Each finger of our robot gripper is moved by a crank, which swings 45.8°. Put zero at its pivot and in its mid-plane, with the finger open, x outward and y toward the fingertips.

- Pivot: a 5 mm pin that turns with the crank in the palm. The palm's slot is 10 wide, and its walls close round the pivot at radius 9.3 to keep grit out.
- Drive: a bronze worm sector must be fixed to the crank. Its eye fills the lower half of the thickness round the pivot, out to radius 9. It brings 13.5 N m.
- Finger link: a fork with a 10 mm gap and a 5 mm pin fixed in it, at (31.5, -3.75). The link is 12 wide and 24 thick and points at 83°. It may fold outward by 20° but never inward past 83°, where it pushes with up to 820 N, 10 mm along from its pin. The pin itself loads the crank with up to 950 N.

Quantity: 6,000 a year.

The 10 mm slot and fork set the thickness: 9.6, with 0.2 play a side. The crank is milled from 7075-T6 plate.

Round the pivot only the upper 4.8 mm is left, so the sector's eye laps under it. Four 3 mm pins on a 12 mm circle join the two: 13.5 N m / (4 × 6 mm) = 563 N each, or 80 MPa in shear. Crank and sector are reamed together so that the pins share the load. The hub's radius of 9 leaves 0.3 to the palm's walls.

The arm is 10.5 wide. Even counted at half thickness, 13.5 N m / 88 mm³ = 153 MPa, well under the alloy's yield of about 500. Its eye is bored to 7 for bushes, in which the link's pin turns.

A side lug holds a 4 mm cross pin as the stop, 10 mm along the link and 8 mm beside its centre line. There it meets both cheeks of the fork at exactly 83°.

CAD program (CadQuery, mm):

```python
"""Crank."""

import math
import cadquery as cq

TIGHT = {3: 2.99, 4: 3.98, 5: 4.98, 6: 5.98}  # reamers for pressed m6 pins
REAM_LEAD_IN = 0.3
CRANK, INNER_LINK = cq.Vector(31.5, -3.75, 0), cq.Vector(37.2, 43.45, 0)  # as they stand when open
OUTER_LINK = INNER_LINK - CRANK
FINGER_TRAVEL = 45.8
LINK_W = 12
CRANK_T = 9.6
HUB_R = 9
PIVOT_D = 5
BUSH_D = 7
STOP_D = 4
STOP_ALONG = 10
LAP_CIRCLE = 12


def polar(r, degrees):
    return cq.Vector(r * math.cos(math.radians(degrees)), r * math.sin(math.radians(degrees)), 0)


def heading(v):
    return math.degrees(math.atan2(v.y, v.x))


def arm(start, end, width):
    """A round-ended bar between two centres."""
    middle, along = (start + end) * 0.5, end - start
    return (
        cq.Workplane("XY")
        .center(middle.x, middle.y)
        .slot2D(along.Length + width, width, heading(along))
        .extrude(CRANK_T / 2, both=True)
    )


STOP = CRANK + polar(STOP_ALONG, heading(OUTER_LINK)) + polar((LINK_W + STOP_D) / 2, heading(OUTER_LINK) + 90)

crank = (
    cq.Workplane("XY")
    .circle(HUB_R)
    .extrude(CRANK_T / 2, both=True)
    .union(arm(cq.Vector(0, 0, 0), CRANK, LINK_W - 1.5))
    .union(arm(CRANK * 0.8, STOP, LINK_W - 2))
)

# inside corners where the stop's arm leaves the crank
crank = (
    crank.edges("|Z")
    .edges(cq.selectors.BoxSelector((HUB_R, 0, -CRANK_T), (CRANK.x, STOP.y - 1.5, CRANK_T)))
    .fillet(2.2)
)

# half lap at the hub
crank = crank.cut(cq.Workplane("XY").circle(HUB_R + 0.2).extrude(-CRANK_T))

# reamed holes, with a lead-in at each mouth
for places, d in (([(0, 0)], TIGHT[PIVOT_D]), ([(CRANK.x, CRANK.y)], BUSH_D), ([(STOP.x, STOP.y)], TIGHT[STOP_D])):
    crank = (
        crank.faces(">Z")
        .workplane(origin=(0, 0, 0))
        .pushPoints(places)
        .cskHole(d, d + 2 * REAM_LEAD_IN, 90)
    )
crank = (
    crank.faces(">Z")
    .workplane(origin=(0, 0, 0))
    .polarArray(LAP_CIRCLE / 2, 45 - FINGER_TRAVEL / 2, 360, 4)
    .cskHole(TIGHT[3], TIGHT[3] + 2 * REAM_LEAD_IN, 90)
)
crank = crank.faces("<Z").edges("%CIRCLE").filter(lambda e: e.IsClosed()).chamfer(REAM_LEAD_IN)

result = crank
```
